This strut joins the knee joint of a powered leg to its base plate on the outer side; a second strut shares the load. From the knee axis, x is outward, y rearward, z up.

Above, it lies on a cheek at x = 31, under a shoulder at z = -24 that runs from y = -28 to 24.5. A key stands 3 mm proud of the cheek, 22 mm wide at the shoulder and 14 at z = -38. M4 threads, 5.2 mm deep, are at (y, z) = (-18, -32), (18, -32) and (0, -46).

Below, it stands on the plate at z = -149, over a lug 20 mm wide narrowing to 13 at z = -138, centred on y = -5.5, from x = 28 to 36. M4 screws rise at x = 32, y = -21 and 9.

A motor's rim swings in to y = 0 at x = 31, z = -105. The strut carries 550 N and 88 N m of fore-and-aft bending. Ten a year.

Bending governs, so the strut is deep from front to rear and thin across. It is milled from aluminium 7075-T6, which has the strength and suits ten a year. The estimated peak stress is 250 MPa against a yield of about 500, still to be tested.

Tapered notches at both ends fit the key with 0.05 mm play and the lug with 0.1 mm. They locate the strut and take shear, so the screws mainly clamp. The upper screws sit in 8.5 mm recesses that leave 2.8 mm under the head; an M4 × 8 then fills the cheek's 5.2 mm of thread. The foot is tapped M4, 9 mm deep.

The rear edge draws in to y = 6 at the waist to make room for the motor. Its rim still comes further, so a round scoop of 8 mm radius is cut into the inner face there. Below it the foot steps in to x = 28 on the same radius, without a sharp corner. A 1.8 mm pocket in the outer face saves mass.

CAD program (CadQuery, mm):

```python
"""Outer side member."""

import math
import cadquery as cq

BASE_FACE = -156
PITCH = {2: 0.4, 2.5: 0.45, 3: 0.5, 4: 0.7, 5: 0.8, 6: 1, 8: 1.25}
TAP_DRILL = {2: 1.6, 2.5: 2.05, 3: 2.5, 4: 3.3, 5: 4.2, 6: 5, 8: 6.8}
CLEAR = {2: 2.4, 2.5: 2.9, 3: 3.4, 4: 4.5, 5: 5.5, 6: 6.6, 8: 8.4}
DRILL_POINT = 140
TAB_X = 31
FRAME_FRONT = -28
FRAME_REAR = 24.5
SHOULDER_Z = -24
KEY_TOP, KEY_TIP, KEY_Z, KEY_R, KEY_PLAY = 11, 7, -38, 3.5, 0.05                # the cheek's key in the side member
SIDE_SCREWS = [(-18, -32), (18, -32), (0, -46)]
SIDE_FRONT = [(FRAME_FRONT, SHOULDER_Z, 1), (-27.5, -60, 300), (-25.5, -149, 1)]
SIDE_REAR = [(16.5, -149, 1), (6, -127, 20), (6, -88, 60), (FRAME_REAR, -42, 30), (FRAME_REAR, SHOULDER_Z, 1)]   # waist set forward for the motor
CROWN = [(34.5, SHOULDER_Z), (42, -98), (36, -149)]                             # bow of the outer face
FACET_X, FACET_ANGLE = 40.4, 12                                                 # the face falls off toward the shin
FOOT_X, FOOT_Z, SPOT_X, SPOT_D = 28, -135, 33.8, 8.5
PANEL_DEPTH, PANEL = 1.8, [(-22.5, -58, 6), (0, -58, 6), (0, -131, 6), (-21, -131, 6)]
SCOOP_R, SCOOP = 8, [(31, 5, -100), (29, 7, -126)]                              # centres of its round ends: room for the motor's rim where it swings furthest in
FOOT_BLEND_Z = FOOT_Z + math.sqrt(SCOOP_R ** 2 - (SCOOP_R - TAB_X + FOOT_X) ** 2)       # the foot runs out into the inner face on the scoop's radius
BASE_T = 7
BASE_TOP = BASE_FACE + BASE_T
LUG_Y, LUG_FOOT, LUG_TIP, LUG_Z, LUG_R = -5.5, 10, 6.5, -138, 3
BASE_SCREW_X, BASE_SCREW_Y, BASE_SCREW_TAP = 32, (-21, 9), 9


def outline(workplane, corners):
    """A closed wire on the workplane, round (u, v, radius) corners."""
    points = [cq.Vector(u, v) for u, v, _ in corners]
    for i, p in enumerate(points):
        radius = corners[i][2]
        a = (points[i - 1] - p).normalized()
        b = (points[(i + 1) % len(points)] - p).normalized()
        half = a.getAngle(b) / 2
        reach = radius / math.tan(half)
        start, end = p + a * reach, p + b * reach
        middle = p + (a + b).normalized() * (radius / math.sin(half) - radius)
        workplane = workplane.lineTo(start.x, start.y) if i else workplane.moveTo(start.x, start.y)
        workplane = workplane.threePointArc((middle.x, middle.y), (end.x, end.y))
    return workplane.close()


def drill_depth(d, thread):
    return thread + 1.6 * PITCH[d]


def tapped(d, thread):
    """A blind thread, drilled on past the tap."""
    core, depth = TAP_DRILL[d] / 2, drill_depth(d, thread)
    return [(d / 2, 0), (d / 2, thread), (core, thread), (core, depth), (0, depth + core / math.tan(math.radians(DRILL_POINT / 2)))]


def mirrored(corners):
    """Corners on +u, followed by their images on -u."""
    return [*corners, *[(-c[0], *c[1:]) for c in reversed(corners)]]


def key_line(play):
    """Where cheek and side member meet, from rear to front."""
    z = SHOULDER_Z
    return mirrored([(KEY_TOP + play, z, KEY_R - play), (KEY_TIP + play, KEY_Z - play, KEY_R + play)])


def lug_line(play):
    """The base plate's lug in the foot of a side member, from front to rear."""
    half = [(-LUG_FOOT - play, BASE_TOP, LUG_R + play), (-LUG_TIP - play, LUG_Z + play, LUG_R + play)]
    return [(LUG_Y + y, z, r) for y, z, r in mirrored(half)]


angle = math.radians(FACET_ANGLE)
FACET = cq.Plane(
    origin=(FACET_X, 0, 0),
    xDir=(math.sin(angle), math.cos(angle), 0),
    normal=(math.cos(angle), -math.sin(angle), 0),
)

profile = outline(
    cq.Workplane("YZ", origin=(FOOT_X - 1, 0, 0)),
    [*SIDE_FRONT, *lug_line(0.1), *SIDE_REAR, *key_line(KEY_PLAY)],
)
member = (
    cq.Workplane("XZ")
    .moveTo(*CROWN[0])
    .threePointArc(CROWN[1], CROWN[2])
    .lineTo(FOOT_X, BASE_TOP)
    .lineTo(FOOT_X, FOOT_Z)
    .radiusArc((TAB_X, FOOT_BLEND_Z), -SCOOP_R)
    .lineTo(TAB_X, SHOULDER_Z)
    .close()
    .extrude(40, both=True)
    .intersect(profile.extrude(20))
    .cut(cq.Workplane(FACET).moveTo(0, -80).rect(100, 160).extrude(10))
    .cut(outline(cq.Workplane(FACET), PANEL).extrude(-PANEL_DEPTH))
)

length = math.dist(*SCOOP)
scoop = cq.Plane(origin=cq.Vector(*SCOOP[0]), normal=cq.Vector(*SCOOP[1]) - cq.Vector(*SCOOP[0]))
capsule = (
    cq.Workplane("XZ")
    .moveTo(0, -SCOOP_R)
    .radiusArc((SCOOP_R, 0), -SCOOP_R)
    .lineTo(SCOOP_R, length)
    .radiusArc((0, length + SCOOP_R), -SCOOP_R)
    .close()
    .revolve(360, (0, 0), (0, 1))
)
member = member.cut(cq.Workplane(obj=capsule.val().moved(scoop.location)))

member = (
    member.copyWorkplane(cq.Workplane("YZ", origin=(SPOT_X + 6, 0, 0)))
    .pushPoints(SIDE_SCREWS)
    .cboreHole(CLEAR[4], SPOT_D, 6, 12)
)

thread = (
    cq.Workplane("XZ")
    .polyline([(0, 0), *tapped(4, BASE_SCREW_TAP)])
    .close()
    .revolve(360, (0, 0), (0, 1))
)
for y in BASE_SCREW_Y:
    member = member.cut(thread.translate((BASE_SCREW_X, y, BASE_TOP)))

result = member
```
